Wanted: the small point that a gear puller's screw pushes on a shaft with. It should stand still in the shaft's centre hole while the screw turns round it under 25 kN.

The centre holes are 60 degrees, DIN 332 form A, sizes A2 to A4. The other end goes up into the screw's nose, and I measure from the nose's end face. The bore is 9 mm in diameter, with a mouth flared to 10.4 mm. A recess 9.8 mm across and 1 mm wide is centred 6 mm in. From its edge nearer the mouth, a slope at 30 degrees to the axis leads back down to the bore, and squeezes the ring shut when the point is pulled out. A snap ring of 0.8 mm round wire, 9.9 mm across when free, holds the point there. At 10 mm in, the point runs on the flat face of a thrust disc, 8.8 mm across, 62 HRC and pasted with MoS2.

It's a wearing piece, so a mechanic must be able to pull it out with pliers. 10,000 a year, plus spares.

One end must bite in a shaft and the other slide under high pressure, so the point is 100Cr6, turned from bar and hardened to about 58 HRC. Only the thrust face is ground. The 8.8 mm stem has 0.2 mm of play in its bore and can stay as turned. The point is blackened.

The nose has two 60 degree cones. The first runs from a 0.4 mm flat to 5.5 mm and seats in holes up to A2.5, which opens to 5.3 mm. The second, from 6.4 to 7.8 mm, seats in A3.15 and A4. These are small contacts, in A3.15 only a rim 0.15 mm wide, and they will bed into a soft shaft at full pull.

The ring's groove is 7.2 mm in diameter, 0.8 mm deep, so the whole wire can sink into it while the stem slides in. It is 1.5 mm wide, wider than the wire, so the ring carries none of the thrust. About 8 mm stands out of the screw, and the pliers grip the 2.3 mm of it that is cylindrical.

CAD program (FreeCAD, mm):

```python
"""Centre point."""

import math
import FreeCAD as App
import Part
from FreeCAD import Vector

SEAT_D, SEAT_L = 9, 10  # greased bore for the centre point, up to the face of the thrust disc
RING_AT = 6
POINT_D, POINT_OUT = 7.8, 3.5
STEM_D = SEAT_D - 0.2  # widens inside the nose
CONE_D, TIP_D, CONE_ANGLE = 5.5, 0.4, 60  # seats in DIN 332 centre holes up to A2.5
LAND_D = 6.4  # a second cone of the same angle starts here, and seats in A3.15 and A4
CONE_H, LAND_H = ((large - small) / 2 / math.tan(math.radians(CONE_ANGLE / 2)) for large, small in ((CONE_D, TIP_D), (POINT_D, LAND_D)))
GROOVE_D, GROOVE_W = 7.2, 1.5  # takes the whole ring on its way in
POINT_CHAMFER = 0.1  # round the ground thrust face

profile = Part.makePolygon([Vector(r, 0, z) for r, z in (
    (0, SEAT_L), (0, -POINT_OUT - CONE_H), (TIP_D / 2, -POINT_OUT - CONE_H), (CONE_D / 2, -POINT_OUT), (LAND_D / 2, -POINT_OUT),
    (POINT_D / 2, LAND_H - POINT_OUT), (POINT_D / 2, 0), (STEM_D / 2, (STEM_D - POINT_D) / 2),
    (STEM_D / 2, SEAT_L - POINT_CHAMFER), (STEM_D / 2 - POINT_CHAMFER, SEAT_L), (0, SEAT_L),
)])
point = Part.Face(profile).revolve(Vector(0, 0, 0), Vector(0, 0, 1), 360)

groove_base = Vector(0, 0, RING_AT - GROOVE_W / 2)
groove = Part.makeCylinder(SEAT_D / 2, GROOVE_W, groove_base).cut(
    Part.makeCylinder(GROOVE_D / 2, GROOVE_W, groove_base)
)

result = point.cut(groove)
Part.show(result)
```
